Under the quadcopter's nose the canopy is open, and the pilot's camera needs a home there. One piece should do both jobs; 20 a year.

Datum: floor under the rotors' centre, nose -y. The opening slopes from y -625, z 195 up to y -704, z 226. The canopy's outside narrows along it from a half-width of about 63 to 21. The sheet is 1.5 mm thick with rounded creases, and the piece is bonded to its inside. Behind and below lies the blunt front edge of the deck, at y -625, z 193 to 195, 140 wide; it should be covered too. On the deck, 0.3 mm in from that edge, lies a sponge tape 5 mm wide and 2 mm thick, which the canopy's edge presses down to 1.3 mm on either side of the opening, but not across it.

The camera is a barrel 8 mm across and 22 long, weighs 4 g, and looks level ahead with its lead out of the back. Rain and wind come from the front. The pilot wants to see at least 20 degrees upward.

The shape has to follow the inside of a faceted, rounded nose and hold a barrel at another angle. Printed nylon takes both in one piece without a tool.

The closing wall is 3 mm thick and lies in the slope of the opening. Its rim is the canopy's inner surface less 0.1 mm for glue.

The camera sits in a 12 mm hood, level at z 202.5, with its front at y -650. From there the line of sight just under the nose's tip rises about 23 degrees. The bore is 8.5 mm. A 1 mm lip with a 6 mm opening stops the barrel in front, so it goes in from behind and can't fall out forward. Glue round the barrel keeps it from sliding back, and the rain from getting past it.

Along the rear edge runs a bar 130 mm long and 5.4 mm thick, with its axis at z 191.8. With the web above it, it covers the deck's front edge but for a few millimetres at each end. Four short uprights cross the bar.

The wall itself ends 0.3 mm before the deck, and alone it would leave a slit about 120 mm long open to rain and wind. So a ledge runs from it back over the sponge tape to y -619.7, 1.5 mm thick, with its underside at z 196.3, and presses the tape down to 1.3 mm as the canopy's edge does on either side. Its ends carry on the slope of the wall's rim, about 120 mm apart at the underside, so that no gap stays beside the canopy's edge. The barrel has to go in above that ledge, which sets the height of hood and bore: at z 200 the bore would cut through the ledge, at z 202.5 it passes 0.45 mm over it.

CAD program (build123d, mm):

```python
"""Nose insert. Closes the beak from below, and carries the bar in front of the deck's edge and the pilot's camera."""

from build123d import *

UP = (Align.CENTER, Align.CENTER, Align.MIN)
DOWN = (Align.CENTER, Align.CENTER, Align.MAX)
SIDES = (-1, 1)
BOND = 0.1
PRINT_PLAY = 0.25
SPAN = 950  # between neighbouring rotors
TUBE = 20
BEAM_Z = 183
BEAM_TOP = BEAM_Z + TUBE / 2
WALL = 1.5
CREASE_R = 3.5  # the sheet wants a radius at each crease
DECK_T = 2
DECK_TOP = BEAM_TOP + DECK_T
SEAM = [(69, 528), (129, 138), (129, -203), (98, -460), (70, -625)]
SPINE_FRONT = (51, -199, 286)
BROW = (36, -446, 265)
NOSE = (21, -704, 228)
WEDGE_FOOT, WEDGE_CORNER = (93, -446, DECK_TOP), (63, -625, DECK_TOP)
NOSE_FACE = [(-707, DECK_TOP), NOSE[1:]]
BEAK = [(-625, DECK_TOP), (-704, 226)]  # the canopy's edge rises to the tip
NOSE_BAR, NOSE_BAR_D, NOSE_BAR_Z = 132, 6, 191.8
SEAL_W, SEAL_IN, SEAL_FIT = 5, 0.3, 1.3  # the deck's sponge tape: width, distance from the deck's edge, height when pressed
LEDGE_T = 1.5
PILOT_D, PILOT_L, PILOT_Z, PILOT_FRONT, PILOT_HOOD = 8, 22, 202.5, -650, 12  # the barrel goes in above the ledge


def facet(a, b, c):
    """The plane through three corners, facing +x."""
    normal = (Vector(b) - Vector(a)).cross(Vector(c) - Vector(a))
    return Plane(a, z_dir=normal if normal.X > 0 else -normal)


def ramps(*profile):
    """Planes across x through a side profile, which runs aft along the top and forward along the bottom."""
    return [Plane((0, *a), x_dir=(1, 0, 0), z_dir=(0, a[1] - b[1], b[0] - a[0])) for a, b in zip(profile, profile[1:])]


def faceted(planes, bottom, top, inset=0):
    """A symmetric convex body between two heights, inside the given planes by inset."""
    with BuildPart() as body:
        with Locations((0, 0, bottom)):
            Box(SPAN, 2 * SPAN, top - bottom, align=UP)
        for plane in planes:
            at, out = plane.origin, plane.z_dir
            for side in SIDES if out.X > 1e-6 else (1,):
                split(bisect_by=Plane((side * at.X, at.Y, at.Z), z_dir=(side * out.X, out.Y, out.Z)).offset(-inset), keep=Keep.BOTTOM)
    return body.part


def rounded(planes, bottom, top, inset):
    """The same body with its creases rounded; the cuts at the two heights stay sharp."""
    with BuildPart() as body:
        add(faceted(planes, bottom - CREASE_R, top + CREASE_R, CREASE_R))
        offset(amount=CREASE_R - inset, kind=Kind.ARC)
        split(bisect_by=Plane.XY.offset(bottom), keep=Keep.TOP)
        split(bisect_by=Plane.XY.offset(top), keep=Keep.BOTTOM)
    return body.part


BEAK_PLANE = ramps(*BEAK)[0]
WEDGE_FACETS = [
    *ramps(*NOSE_FACE, BROW[1:], SPINE_FRONT[1:], (SPINE_FRONT[1] - 10, DECK_TOP)),
    facet(SPINE_FRONT, BROW, WEDGE_FOOT), facet(BROW, NOSE, WEDGE_CORNER)]

back = SEAM[-1][1] - 0.3
bar_y = back - NOSE_BAR_D / 2
form = rounded(WEDGE_FACETS, DECK_TOP, 2 * BEAM_Z, WALL + BOND)
with BuildPart() as ledge:  # presses the sponge tape; its front lies within the wall
    add(form)
    with Locations((0, SEAM[-1][1] + SEAL_IN + SEAL_W, DECK_TOP + SEAL_FIT)):
        Box(NOSE_BAR, SEAL_W + 1.5, LEDGE_T, align=(Align.CENTER, Align.MAX, Align.MIN), mode=Mode.INTERSECT)
with BuildPart() as piece:
    add(form)
    split(bisect_by=BEAK_PLANE, keep=Keep.BOTTOM)
    split(bisect_by=BEAK_PLANE.offset(-3), keep=Keep.TOP)
    split(bisect_by=Plane.XZ.offset(-back), keep=Keep.TOP)
    add(ledge.part)
    with Locations((0, bar_y, NOSE_BAR_Z)):
        Box(NOSE_BAR - 24, NOSE_BAR_D - 1, NOSE_BAR_D, align=UP)
        Cylinder(NOSE_BAR_D / 2 - 0.3, NOSE_BAR - 2, rotation=(0, 90, 0))
    with Locations(*[(side * x, bar_y, NOSE_BAR_Z - 0.8) for side in SIDES for x in (10, NOSE_BAR / 2 - 3)]):
        Cylinder(NOSE_BAR_D / 2, 7.5)
    with BuildSketch(Plane.XZ.offset(-back)):
        with Locations((0, PILOT_Z)):
            Circle(PILOT_HOOD / 2)
    extrude(amount=back - PILOT_FRONT)
    with Locations(Pos(0, PILOT_FRONT, PILOT_Z) * Rot(90, 0, 0)):
        Cylinder(PILOT_D / 2 - 1, 4, mode=Mode.SUBTRACT)  # also clears the wall's underside before the lens
        with Locations((0, 0, -1)):
            Cylinder(PILOT_D / 2 + PRINT_PLAY, 2 * PILOT_L, align=DOWN, mode=Mode.SUBTRACT)

result = piece.part
```
